An elbow trainer is held to the upper arm by this plate, which fits under the trainer's flat tongue. Make 100 a year.

Datum: tongue underside z = 0, X along the tongue, toward the shoulder.
- The tongue is 31 mm wide and 3.4 thick, and ends at x = 53. From x = 34 a slot runs out through its end: 3.4 mm wide for the first 0.8 mm of height, then flaring at 45° to 5 mm.
- A 4 mm shank comes down through the tongue at (42.5, -9.6) and may be headed below, 5.8 mm wide. The tongue has a 6 x 3.6 mm window at (44, 9.6), to be kept open.
- The trainer's round body, radius 24.4 about x = 12.9, reaches below the tongue.
- The arm is 64 mm across, its axis at z = -35.
- A doubled 1.5 mm cord draws the plate round the arm with 1.6 N a strand. It is tied to one side and hooked on a button with a 4 mm shank on the other; either side may take the button.

Sliding the plate on from the tongue's end lets the slot carry the lift. I put a dovetail rib on top, 3.1 mm wide at its neck and 4.7 at its top, which leaves 0.15 mm a side. Two eyes beyond the tongue have raised rims that meet its end and set the position; the headed shank then locks it.

The pull is only 3.2 N, so the wings can be light. They are arched at 38 mm radius, 2.4 mm thick and latticed, and end in solid 3 mm pads. Both pads have the same countersunk hole, so either takes the button or the cord. The inner edge is cut to 24.65 mm radius to clear the round body.

PLA is printed arched, dovetail up, with support on the skin side, so the rib comes out clean. That leaves the face toward the arm rough, and with sharp edges it would chafe. So its outer edges are bevelled by 0.6 mm. Before the plate is worn, that face is sanded smooth, which also rounds the bevels and breaks the edges left where the wings meet the middle and the pads.

CAD program (CadQuery, mm):

```python
"""Strap plate. For the upper arm: it clears the trainer's round body, and the headed shank rivets it to the tongue."""

import math
import cadquery as cq

PLAY = 0.25  # running fits, a side
KEY_PLAY = 0.15  # keyed, glued and staked fits, a side
LEAD = 0.4  # lead-in chamfers
SKIN_EASE = 0.6  # bevels toward the skin, which are rounded when that face is sanded
PLATE = 3
MODULE = 2
SPREAD = 1.9  # MODULE, SPREAD, LARGE and SMALL belong to the trainer's gears, and here only place its round body
LARGE = 24
SMALL = 18
LARGE_SMALL = MODULE * (LARGE + SMALL) / 2 + SPREAD
SHANK, STAKE, STAKE_HIGH = 4, 5.8, 0.9  # each is staked flush from behind with a hot iron
STRUT = 0.9
CELL = 4.6
SLOT_WIDE = 2.3
WEAVE = 45
SLOT_LEAST = 1.8  # smaller remnants of a slot, in mm2, would print shut
SLOT_CORNER = 0.7  # the slots' corners are bevelled
SLOT_LONG = 2 * (CELL - STRUT) - SLOT_WIDE
EAR_X = 4.6
EAR_RADIUS = 4.5
EAR_HOLE = 4.6
EAR_ROOT = 8
TRAY_SMALL = 24.4
TONGUE_WIDE = 31
TONGUE_END = 53
UPPER_OFFSET = 31
SLOT_TOP = 5
SLOT_BOTTOM = 3.4
SLOT_LAND = 0.8
RIB_START = 38
RIB_HIGH = 2.4
WINDOW_X, WINDOW, TONGUE_BUTTON_X, TONGUE_SIDE = 44, (6, 3.6), 42.5, 9.6
STRAP_EAR_X, STRAP_EYE = 57, 3.9
WING_X, WING_WIDE, WING_ROOT, WING_EYE, WING_MARGIN = 41.5, 13.6, 18, 6, 2
WING = (TONGUE_WIDE / 2, 38, 32, 2.4)
EYE_NECK = TONGUE_WIDE / 2


def sector(inner, outer, middle, half):
    """A closed outline around the origin, on YZ."""

    def at(radius, angle):
        return (0, radius * math.cos(math.radians(angle)), radius * math.sin(math.radians(angle)))

    low, high = middle - half, middle + half
    return cq.Wire.assembleEdges(
        [
            cq.Edge.makeThreePointArc(*[cq.Vector(*at(outer, a)) for a in (low, middle, high)]),
            cq.Edge.makeLine(cq.Vector(*at(outer, high)), cq.Vector(*at(inner, high))),
            cq.Edge.makeThreePointArc(*[cq.Vector(*at(inner, a)) for a in (high, middle, low)]),
            cq.Edge.makeLine(cq.Vector(*at(inner, low)), cq.Vector(*at(outer, low))),
        ]
    )


def stake_hole():
    """For a button: a hole that is countersunk where the stake lies flush."""
    shank, wide = SHANK / 2 + KEY_PLAY, STAKE / 2 + KEY_PLAY
    return (
        cq.Workplane("XZ")
        .polyline([(0, 0), (shank, 0), (shank, STAKE_HIGH - PLATE), (wide, -PLATE), (wide, -2 * PLATE), (0, -2 * PLATE)])
        .close()
        .revolve(360, (0, 0, 0), (0, 1, 0))
    )


def lattice(field):
    """Slots in a basket weave, as far as they lie in the field, which is 4 * PLATE high."""
    box = field.BoundingBox()
    count = math.ceil(box.DiagonalLength / CELL / 2)
    reach = range(-count, count + 1)
    weave = cq.Location(box.center) * cq.Location((0, 0, 0), (0, 0, 1), WEAVE)
    slot = cq.Workplane().box(SLOT_LONG, SLOT_WIDE, 4 * PLATE).edges("|Z").chamfer(SLOT_CORNER).val()
    slots = []
    for i in reach:
        for j in reach:
            cell = weave * cq.Location((i * CELL, j * CELL, 0), (0, 0, 1), 90 * (i + j))
            slots += field.intersect(slot.moved(cell)).Solids()
    return cq.Compound.makeCompound([slot for slot in slots if slot.Volume() > SLOT_LEAST * 4 * PLATE])


def eased(outline, count):
    """A flat piece under its outline. Toward the skin, the count edges farthest toward +Y are bevelled; the others join the part."""
    piece = outline.extrude(-PLATE)
    edges = sorted(piece.faces("<Z").edges().vals(), key=lambda edge: edge.Center().y)
    return piece.newObject(edges[-count:]).chamfer(SKIN_EASE)


def twin_eyes(neck):
    """Two eyes side by side at the origin, on a root that widens toward -Y. Each piece is bevelled before they are joined."""
    root = cq.Workplane().polyline(
        [(-neck, -EAR_ROOT), (neck, -EAR_ROOT), (EAR_X + EAR_RADIUS, -2), (EAR_X, 1), (-EAR_X, 1), (-EAR_X - EAR_RADIUS, -2)]
    ).close()
    eye = eased(cq.Workplane().circle(EAR_RADIUS + 0.2), 1)
    return eased(root, 5).union(eye.translate((EAR_X - 0.2, 0, 0))).union(eye.translate((0.2 - EAR_X, 0, 0)))


def dovetail(x, high, grow=0):
    """A neck, a 45 degree flare and a straight top."""
    neck, top = SLOT_BOTTOM / 2 + grow, SLOT_TOP / 2 + grow
    side = [(neck, 0), (neck, SLOT_LAND), (top, SLOT_LAND + top - neck), (top, high)]
    points = side + [(-y, z) for y, z in reversed(side)]
    return cq.Wire.makePolygon([cq.Vector(x, y, z) for y, z in points], close=True)


def wing():
    """One wing of the strap, toward +Y, with a flat end that takes the button."""
    root, radius, angle, thick = WING
    chord = 2 * radius * math.sin(math.radians(angle / 2))
    slant = cq.Location((WING_X, root, 0), (1, 0, 0), -angle / 2)

    # The sides flare toward the root in arcs that are tangent to the straight part.
    half, wide = WING_WIDE / 2, WING_ROOT / 2
    turn = 2 * math.atan2(wide - half, chord / 2)
    flare = chord / 2 / math.sin(turn)
    x, y = half + flare * (1 - math.cos(turn / 2)), chord / 2 - flare * math.sin(turn / 2)
    plan = (
        cq.Workplane()
        .moveTo(-wide, -2)
        .lineTo(wide, -2)
        .lineTo(wide, 0)
        .threePointArc((x, y), (half, chord / 2))
        .lineTo(half, chord + 2)
        .lineTo(-half, chord + 2)
        .lineTo(-half, chord / 2)
        .threePointArc((-x, y), (-wide, 0))
        .close()
        .val()
    )
    prism = cq.Workplane().add(plan).toPending().extrude(2 * PLATE, both=True)
    field = (
        cq.Workplane()
        .add(plan.offset2D(-STRUT, "intersection"))
        .toPending()
        .extrude(2 * PLATE, both=True)
        .intersect(
            cq.Workplane()
            .box(2 * WING_ROOT, chord - 2 * WING_MARGIN, 4 * PLATE, centered=(True, False, True))
            .translate((0, WING_MARGIN, 0))
        )
    )

    body = (
        cq.Workplane("YZ")
        .add(sector(radius - thick, radius, 90 - angle / 2, angle / 2))
        .toPending()
        .extrude(TONGUE_END)
        .translate((0, root, -radius))
        .intersect(cq.Workplane(obj=prism.val().moved(slant)))
    )
    # The wing's largest face is its outside, and the next its skin side.
    skin = sorted(body.faces().vals(), key=lambda face: face.Area())[-2]
    body = body.newObject([skin]).edges("not |X").chamfer(SKIN_EASE)
    body = body.cut(cq.Workplane(obj=lattice(field.val()).moved(slant)))

    # The flat end: origin on top of its eye, Y outward. Its round reaches past the straight root.
    end = cq.Location((WING_X, root, -radius), (1, 0, 0), -angle) * cq.Location((0, WING_EYE, radius))
    bulge = math.sqrt(half**2 - WING_EYE**2)
    pad = eased(
        cq.Workplane()
        .moveTo(-half, -WING_EYE)
        .lineTo(-bulge, -WING_EYE)
        .threePointArc((0, -half), (bulge, -WING_EYE))
        .lineTo(half, -WING_EYE)
        .lineTo(half, 0)
        .threePointArc((0, half), (-half, 0))
        .close(),
        3,
    )
    return body.union(cq.Workplane(obj=pad.val().moved(end))).cut(cq.Workplane(obj=stake_hole().val().moved(end)))


def strap_plate():
    """Slides under a tongue on its dovetail, until its raised eyes meet the tongue's end. Either wing takes the button."""
    side = wing()
    eyes = [(STRAP_EAR_X, EAR_X), (STRAP_EAR_X, -EAR_X)]
    rib = cq.Solid.makeLoft(
        [
            dovetail(RIB_START, RIB_HIGH, -KEY_PLAY - LEAD),
            dovetail(RIB_START + 4 * LEAD, RIB_HIGH, -KEY_PLAY),
            dovetail(TONGUE_END, RIB_HIGH, -KEY_PLAY),
        ],
        True,
    )
    return (
        cq.Workplane()
        .box(WING_ROOT, TONGUE_WIDE, PLATE)
        .translate((WING_X, 0, -PLATE / 2))
        .union(side)
        .union(side.mirror("XZ"))
        .union(twin_eyes(EYE_NECK).rotate((0, 0, 0), (0, 0, 1), -90).translate((STRAP_EAR_X, 0, 0)))
        .union(cq.Workplane().pushPoints(eyes).circle(STRAP_EYE).extrude(RIB_HIGH))
        .cut(cq.Workplane().pushPoints(eyes).circle(EAR_HOLE / 2).extrude(1.5 * PLATE, both=True))
        .union(cq.Workplane(obj=rib))
    )


body_x = LARGE_SMALL - UPPER_OFFSET
round_body = cq.Workplane().center(body_x, 0).circle(TRAY_SMALL + PLAY).extrude(-PLATE)
round_ease = cq.Solid.makeCone(TRAY_SMALL + PLAY + SKIN_EASE, TRAY_SMALL + PLAY, SKIN_EASE, cq.Vector(body_x, 0, -PLATE))
window = cq.Workplane().box(*WINDOW, PLATE).edges("|Z").fillet(0.5).translate((WINDOW_X, TONGUE_SIDE, -PLATE / 2))

result = (
    strap_plate()
    .cut(round_body)
    .cut(window)
    .cut(cq.Workplane(obj=round_ease))
    .cut(stake_hole().translate((TONGUE_BUTTON_X, -TONGUE_SIDE, 0)))
)
```
